Four motor leads, each 2.4 mm over the insulation and 5.8 mm as a bundle, leave a motor through a notch in the wall of its rear bell. Please design the piece that closes the notch round them to IP40 and keeps them off the metal.

Take the joint face between bell and stator as datum. The notch is 10 mm wide, open at the joint face, and ends in a half circle centred 8 mm from it. The wall is about 2.1 mm thick, and behind it is a recess about 17 mm wide, whose floor lies 14 mm from the joint face and meets the wall in a 0.8 mm round. The stator's flat end shuts the open side when the bell is screwed on, and its outer side continues the wall's outer face. Before that, the piece hangs on the leads. Nothing limits it outside the wall except a general 12 mm for cable fittings. The place is indoors and warm, with some oil about. 20,000 a year.

The notch is open on one side, so the piece can drop in sideways and be trapped by the stator; it needs no glue or screw. Oil and warmth point to NBR, pressed in a mould round a core pin.

The neck copies the notch but is 0.25 mm larger on each flank and at the open end, so closing the joint squeezes it tight all round. It is 2.2 mm long for the wall. A flange outside, 14 mm wide and 2.5 mm thick, runs 1 mm past the joint and covers it. A smaller flange inside, 12.4 mm wide and 1.3 mm thick, stops the piece from being pulled out. It fits the recess's width, but a full round end would reach 14.2 mm from the joint, 0.2 mm into the floor and up to 1 mm into the rounded corner. So that end of the inner flange is cut flat 13 mm from the joint, which is 5 mm from the hole's centre and 0.2 mm short of the corner's round; its two flanks still hold the piece.

The hole is 5.2 mm for a 5.8 mm bundle, so the rubber grips the leads. The outer flange's edge is rounded by 1 mm.

CAD program (build123d, mm):

```python
"""Grommet. Its x points to the stator, which shuts the notch; its z points out of the wall.

The origin is the centre of the notch's half circle, on the wall's outer face; the joint face is at x = 8.
"""

from build123d import *

GROMMET_AT, GROMMET_NECK, GROMMET_GRIP, GROMMET_T, GROMMET_HOLE = 8, 10, 2.2, 2.5, 5.2
SQUEEZE = 0.25  # a side, where rubber seats or grips
FLAT_AT = -5  # the inner flange ends here, clear of the round at the recess's floor
OUTWARD = (Align.MIN, Align.CENTER)


def arch(width, length):
    """A half circle about the origin with straight flanks that run along +x."""
    with BuildSketch() as shape:
        Circle(width / 2)
        Rectangle(length, width, align=OUTWARD)
    return shape.sketch


with BuildPart() as grommet:
    with BuildSketch() as flange:
        add(arch(GROMMET_NECK + 4, GROMMET_AT + 1))
        fillet(flange.vertices().group_by(Axis.X)[-1], 3.5)
    extrude(amount=GROMMET_T)
    fillet(grommet.edges().group_by(Axis.Z)[-1], 1)
    with BuildSketch():
        add(arch(GROMMET_NECK + 2 * SQUEEZE, GROMMET_AT + SQUEEZE))
    extrude(amount=-GROMMET_GRIP)
    with BuildSketch(Plane.XY.offset(-GROMMET_GRIP)):  # inner flange
        add(arch(GROMMET_NECK + 2.4, GROMMET_AT + SQUEEZE))
        with Locations((FLAT_AT, 0)):
            Rectangle(GROMMET_NECK, GROMMET_NECK, align=(Align.MAX, Align.CENTER), mode=Mode.SUBTRACT)
    extrude(amount=-1.3)
    Hole(GROMMET_HOLE / 2)

result = grommet.part
```
